A welding robot's forearm is rolled by a hollow gearbox, with the torch cable running through its middle. This pulley brings the belt's drive from behind the elbow to the gearbox's input.

Measured backward from the input's end face:

- Input: 54 mm across, standing 7 mm out of the gearbox's fixed housing, with six M4 threads on a 45 mm circle.
- Belt: HTD 5M, 9 wide, centred at 151.9 mm; 44 teeth are needed.
- Ball bearing 60 × 78 × 10, from 119.5 to 129.5, floating in the housing.
- A tube 35 mm across passes through and turns separately.
- A fixed guard, 77 mm inside, surrounds the part as far as the bearing. A cover closes the space at 163 mm.
- 5.4 N m at peak, about 4,000 rpm.
- Number needed: 400 a year.

The belt runs 152 mm behind the gearbox, so the pulley becomes a long sleeve. Torque hardly loads it; what counts is low inertia and true running at 4,000 rpm. I turn it from 6061-T6 hollow bar, with a wall of 3.3 mm over most of its length.

A lip 5 mm long centres it on the 54 mm input. Six M4 screws pass through a web 36 mm thick. The bore behind the web is 53 mm, just wide enough for their 7 mm heads on the 45 mm circle. Through the web the bore is 37, which leaves 1 mm round the tube.

The bearing sits close to the belt and takes its pull. The sleeve is 59.6 mm up to the seat, so the bearing slides on freely from the front, presses on to 60.02 and stops at a 63 mm shoulder.

The toothed rim is 12 mm wide for the 9 mm belt. Its grooves are milled.

The model, in build123d:

```python
"""J4 pulley."""

import math
from typing import NamedTuple
from build123d import *

LEAD_IN = 0.5  # chamfer of seats and pilots
SLIP = 0.04  # a pilot is this much under its bore
TIGHT = 0.02
CLEARANCE = {3: 3.4, 4: 4.5, 5: 5.5, 6: 6.6, 8: 9, 10: 11, 12: 13.5}
COUNTERBORE = {3: 6.5, 4: 8, 5: 10, 6: 11, 8: 15, 10: 18, 12: 20}
DRILL_POINT = 140
WAYS = {"+X": Vector(1, 0, 0), "-X": Vector(-1, 0, 0), "+Y": Vector(0, 1, 0), "-Y": Vector(0, -1, 0), "+Z": Vector(0, 0, 1), "-Z": Vector(0, 0, -1)}


def plane(way, level):
    return {"X": Plane.YZ.offset(level), "Y": Plane.XZ.offset(-level), "Z": Plane.XY.offset(level)}[way[-1]]


def spot(way, level, at=(0, 0), turn=0):
    """The place on a face whose z looks out of it."""
    face = plane(way, level)
    return Plane(face.from_local_coords(at), face.x_dir, WAYS[way]).location * Rot(0, 0, turn)


def polar(radius, angle, centre=(0, 0)):
    return centre[0] + radius * math.cos(math.radians(angle)), centre[1] + radius * math.sin(math.radians(angle))


def ring(pcd, count, start=0, centre=(0, 0)):
    return [polar(pcd / 2, start + 360 * k / count, centre) for k in range(count)]


def shape(*points):
    """A flat outline through (u, v) or (u, v, corner radius)."""
    area = sum(a[0] * b[1] - b[0] * a[1] for a, b in zip(points, points[1:] + points[:1]))
    face = Face(Wire.make_polygon([p[:2] for p in (points if area > 0 else points[::-1])]))
    for u, v, radius in (p for p in points if len(p) == 3 and p[2]):
        face = face.fillet_2d(radius, [face.vertices().sort_by_distance((u, v, 0))[0]])
    return face


def turned(profile, axis="Z", at=(0, 0), mode=Mode.ADD):
    """Revolves a section of (diameter, level) points, with a corner radius where there is a third number."""
    section = Plane.XZ * shape(*((d / 2, level, *radius) for d, level, *radius in profile))
    add(spot("+" + axis, 0, at) * Solid.revolve(section, 360, Axis.Z), mode=mode)


def chamfered(*profile):
    """A turned section in which a third number is a chamfer at that corner."""
    out = []
    for k, (d, level, *size) in enumerate(profile):
        for other in (profile[k - 1], profile[(k + 1) % len(profile)]) if size else ():
            reach = size[0] / math.hypot((other[0] - d) / 2, other[1] - level)
            out.append((d + (other[0] - d) * reach, level + (other[1] - level) * reach))
        out += [] if size else [(d, level)]
    return out


class Holes(NamedTuple):
    """Drilled holes of diameter d; thread is (size, pitch, depth); sunk, a counterbore, and ream are (diameter, depth). With d = 0: spot faces."""

    way: str
    level: float
    points: list
    d: float
    depth: float
    thread: tuple = ()
    sunk: tuple = ()
    ream: tuple = ()

    def solids(self):
        r = self.d / 2
        wide, deep = (self.thread[0], self.thread[2]) if self.thread else self.sunk or self.ream or (0, 0)
        mouth = [(wide / 2, 0), (wide / 2, -deep), (r, -deep)] if wide else [(r, 0)]
        tip = self.depth + r / math.tan(math.radians(DRILL_POINT / 2))
        hole = Solid.revolve(Plane.XZ * shape((0, 0), *mouth, *([(r, -self.depth), (0, -tip)] if r else [])), 360, Axis.Z)
        return [spot(self.way, self.level, p) * hole for p in self.points]


def cleared(way, level, points, size, wall, sunk=0):
    return Holes(way, level, points, CLEARANCE[size], wall + 1, sunk=(COUNTERBORE[size], sunk) if sunk else ())


def machine(features):
    """Cuts the features out of the part that is being built."""
    for feature in features.values():
        add(feature.solids(), mode=Mode.SUBTRACT)


BELT_PITCH = 5
BELT_LAND = 0.57
GROOVE_R, GROOVE_DEEP, GROOVE_FLARE, GROOVE_TIP = 1.6, 2.2, 6, 0.48  # a pulley's groove to ISO 13050 H5M: root radius, depth, flank angle, tip radius
PULLEY_FACE = 10.3


def pitch_radius(teeth):
    return teeth * BELT_PITCH / (2 * math.pi)


def pulley_d(teeth):
    return round(2 * (pitch_radius(teeth) - BELT_LAND), 2)


def round_tooth(radius, high, flare, fillet, rim=math.inf):
    """A belt's tooth or a pulley's groove that reaches toward -x from the origin, filleted into a straight land or into a rim of that radius."""
    centre, normal, flank = Vector(radius - high, 0), Vector(polar(1, 90 + flare)), Vector(polar(1, flare))
    start = centre + normal * (radius + fillet)
    if rim < math.inf:
        middle = (start + (rim, 0)).dot(flank)
        run = math.sqrt(middle**2 + (rim - fillet) ** 2 - (start + (rim, 0)).length ** 2) - middle
    else:
        run = (-fillet - start.X) / flank.X
    hub = start + flank * run
    out = (hub + (rim, 0)).normalized() if rim < math.inf else Vector(1, 0)
    a, b, c, d = centre + normal * radius, hub - normal * fillet, hub + (out - normal).normalized() * fillet, hub + out * fillet
    flip = lambda p: Vector(p.X, -p.Y)
    sides = [edge for side in (Vector, flip) for edge in (Edge.make_line(side(a), side(b)), Edge.make_three_point_arc(side(b), side(c), side(d)),
        Edge.make_line(side(d), side(d + out)))]
    return Face(Wire([Edge.make_three_point_arc(a, (-high, 0), flip(a)), *sides, Edge.make_line(d + out, flip(d + out))]))


def grooves(teeth):
    """The grooves of a pulley that has one on +x."""
    rim = pulley_d(teeth) / 2
    groove = Pos(rim, 0) * round_tooth(GROOVE_R, GROOVE_DEEP, GROOVE_FLARE, GROOVE_TIP, rim + 0.01)
    return [Rot(0, 0, 360 * k / teeth) * groove for k in range(teeth)]


def grooved(teeth, start, end):
    add([Solid.extrude(plane("Z", start) * groove, (0, 0, end - start)) for groove in grooves(teeth)], mode=Mode.SUBTRACT)


class Belt(NamedTuple):
    """An endless belt from a small pulley at the origin to a large one on +x."""

    teeth: int
    small: int
    large: int

    @property
    def centres(self):
        step, free = pitch_radius(self.large) - pitch_radius(self.small), (self.teeth - (self.small + self.large) / 2) * BELT_PITCH
        return (free + math.sqrt(free**2 - 8 * step**2)) / 4

    @property
    def slant(self):
        return math.asin((pitch_radius(self.large) - pitch_radius(self.small)) / self.centres)

    def point(self, s, out):
        """The point s along the pitch line, clockwise from the back of the small pulley, and out from it."""
        r1, r2, slant = pitch_radius(self.small), pitch_radius(self.large), self.slant
        s %= self.teeth * BELT_PITCH
        s, side = (s, 1) if s < self.teeth * BELT_PITCH / 2 else (self.teeth * BELT_PITCH - s, -1)
        wrap, run = r1 * (math.pi / 2 - slant), self.centres * math.cos(slant)
        angle = math.pi - min(s, wrap) / r1 - max(s - wrap - run, 0) / r2
        share = min(max((s - wrap) / run, 0), 1)
        radius = r1 + (r2 - r1) * share + out
        return self.centres * share + radius * math.cos(angle), side * radius * math.sin(angle)

    @property
    def phase(self):
        """The turn of the large pulley at which its grooves take the teeth."""
        return 180 / self.large * (self.teeth % 2)


J4_SEAT = -215
REAR_FACE = -44
J4_BELT = Belt(76, 30, 44)


class WaveUnit(NamedTuple):
    """A hollow strain wave unit, from its catalogue sheet: z = 0 is the flange's seat, the output looks up."""

    flange_d: float
    flange: float
    pcd: float
    screw: int
    body_d: float
    depth: float
    output: float
    bore: float
    shaft_d: float
    output_d: float
    output_pcd: float
    output_count: int
    output_screw: int
    input_d: float
    input_end: float
    input_pcd: float
    input_screw: int


WAVE_32 = WaveUnit(147, 11, 132, 5, 115, 32.5, 25, 36, 44, 97, 72, 12, 5, 54, 39.5, 45, 4)
J4_INPUT = J4_SEAT + WAVE_32.input_end
PULLEY_OUT, PULLEY_HUB, PULLEY_RIM = 6.5, 7.5, 1.2  # from the motor's face to its pulley; the pulley's hub and flanges
BELT_OUT = PULLEY_OUT + PULLEY_HUB + PULLEY_RIM + PULLEY_FACE / 2
J4_BELT_AT = REAR_FACE + BELT_OUT - J4_INPUT
J4_PULLEY_END, J4_PULLEY_WEB, J4_BEARING_AT = J4_BELT_AT + 6, 36, REAR_FACE - 12 - J4_INPUT
J4_PULLEY = chamfered((WAVE_32.input_d + SLIP, -5, LEAD_IN), (59.6, -5, LEAD_IN), (59.6, J4_BEARING_AT - 1), (60 + TIGHT, J4_BEARING_AT),
    (60 + TIGHT, J4_BEARING_AT + 10), (63, J4_BEARING_AT + 10), (63, J4_BELT_AT - 6),
                      (pulley_d(J4_BELT.large), J4_BELT_AT - 6), (pulley_d(J4_BELT.large), J4_PULLEY_END), (53, J4_PULLEY_END, LEAD_IN),
                      (53, J4_PULLEY_WEB), (37, J4_PULLEY_WEB), (37, 0), (WAVE_32.input_d + SLIP, 0))
J4_PULLEY_HOLES = {"input screws": cleared("-Z", 0, ring(WAVE_32.input_pcd, 6), 4, J4_PULLEY_WEB)}

with BuildPart() as pulley:
    turned(J4_PULLEY)
    grooved(J4_BELT.large, J4_PULLEY_END - 12, J4_PULLEY_END)
    machine(J4_PULLEY_HOLES)

result = pulley.part
```
